Needed: the driving gear for the turning joint of a heavy robot, one per robot and 300 a year. It hangs on the shaft of an upright servomotor. All distances are downward from the motor's flange face.
- Motor shaft: 32 mm diameter, with a shoulder at 4 mm and its end at 58 mm. It has a key 10 mm wide and 45 long, and an M12 thread in its end.
- Driven gear: module 3, 90 teeth, 20° pressure angle, 30 mm wide, from 51 to 81 mm. Its axis is 169.5 mm away.
- Play in the mesh: 0.26 mm, shared equally by both gears.
- 24 N m continuous and 60 N m peak, reversing, at up to 5210 rpm, in oil.
- The gear goes in with the motor, through a 92 mm hole.

With module 3 the centre distance leaves 23 teeth, so the tips are 75 mm across and pass the 92 mm hole. Over the keyway 11 mm of metal remains under the tooth roots.

The driven gear lies mostly beyond the shaft's end, so the pinion has a long hub. It is 78 mm long in all, from the shaft's shoulder to 82 mm. The hub is 52 mm thick, which leaves 6.7 mm over the keyway. The toothed part is 32 mm wide and covers the 30 mm gear with 1 mm to spare on each side.

The 32 mm bore goes right through. A washer under the end screw then clamps the hub against the shoulder. At peak the key presses with 60 N m / 16 mm over 35 × 3 mm, or 36 MPa.

The teeth run at 19 m/s under 1.7 kN at peak. So I use 16MnCr5, turned, broached, hobbed with about 0.1 mm of stock on each flank and case-hardened. The bore is ground, and the flanks need grinding to ISO grade 6, down to teeth 0.13 mm thin.

The model, in CadQuery:

```python
"""Pinion of A1, the robot's turning joint. z = 0 is its lower end, 82 mm below the motor's flange face, and z rises toward the motor."""

import math
import cadquery as cq

KEY = {4: (4, 2.5, 1.8), 5: (5, 3, 2.3), 6: (6, 3.5, 2.8), 8: (7, 4, 3.3), 10: (8, 5, 3.3)}  # DIN 6885, by width: height, depth in the shaft, in the hub
A1_MOTOR_FACE = 466
A1_BACKLASH = 0.13  # each of the two A1 gears' teeth are so much thinner: 0.26 in the mesh, of which the pilots' play and the seats' error take 0.17 at most
A1_PINION = (3, 23, A1_BACKLASH)
A1_GEAR_AT = 385
A1_GEAR_WIDTH = 30
LARGE_SHAFT = (32, 58, 10, 45)  # diameter, length, key width, key length


def polar(r, angle):
    return r * math.cos(math.radians(angle)), r * math.sin(math.radians(angle))


def flank(module, teeth, backlash):
    """An involute flank of 20 degrees from root to tip: radius, and angle from the tooth's middle."""
    pitch = module * teeth / 2
    base, root, tip = pitch * math.cos(math.radians(20)), pitch - 1.25 * module, pitch + module
    involute = lambda r: math.tan(a := math.acos(min(base / r, 1))) - a
    half, low = (math.pi * module / 2 - backlash) / 2 / pitch + involute(pitch), max(base, root)
    return [(r, math.degrees(half - involute(r))) for r in [root] * (low > root) + [low + (tip - low) * (k / 4) ** 1.4 for k in range(5)]]


def tooth_gaps(gear, start, end):
    """The gaps of a spur gear with a tooth on +x."""
    step, curve = 360 / gear[1], flank(*gear)
    left = [polar(r, a) for r, a in curve]
    right = [polar(r, step - a) for r, a in curve]
    out, foot = polar(curve[-1][0] + gear[0], step / 2), len(curve) - 5
    rim = cq.Workplane("XY", origin=(0, 0, start - 1)).moveTo(*left[0])
    if foot:
        rim = rim.lineTo(*left[1])
    rim = (
        rim.spline(left[foot + 1:], includeCurrent=True)
        .lineTo(*out)
        .lineTo(*right[-1])
        .spline(right[foot:-1][::-1], includeCurrent=True)
    )
    if foot:
        rim = rim.lineTo(*right[0])
    gap = rim.close().extrude(end - start + 2).val()
    return cq.Workplane("XY").polarArray(0, 0, 360, gear[1]).eachpoint(lambda loc: gap.moved(loc))


def tip(gear):
    return gear[0] * (gear[1] + 2)


A1_PINION_LENGTH = A1_MOTOR_FACE - 4 - A1_GEAR_AT + 1
gear = A1_PINION
width = A1_GEAR_WIDTH + 2
key = LARGE_SHAFT[2]
rim, hub, bore = tip(gear) / 2, 52 / 2, LARGE_SHAFT[0] / 2
edge, bore_edge = 0.8, 0.6

wheel = (
    cq.Workplane("XZ")
    .polyline([
        (rim - edge, 0),
        (rim, edge),
        (rim, width - edge),
        (rim - edge, width),
        (hub, width),
        (hub, A1_PINION_LENGTH - edge),
        (hub - edge, A1_PINION_LENGTH),
        (bore + bore_edge, A1_PINION_LENGTH),
        (bore, A1_PINION_LENGTH - bore_edge),
        (bore, bore_edge),
        (bore + bore_edge, 0),
    ])
    .close()
    .revolve(360, (0, 0), (0, 1))
)

# the hub's keyway, on the +x side
keyway = cq.Workplane("XY", origin=(0, 0, -1)).box(bore + KEY[key][2], key, A1_PINION_LENGTH + 2, centered=(False, True, False))

result = wheel.cut(keyway).cut(tooth_gaps(gear, 0, width))
```
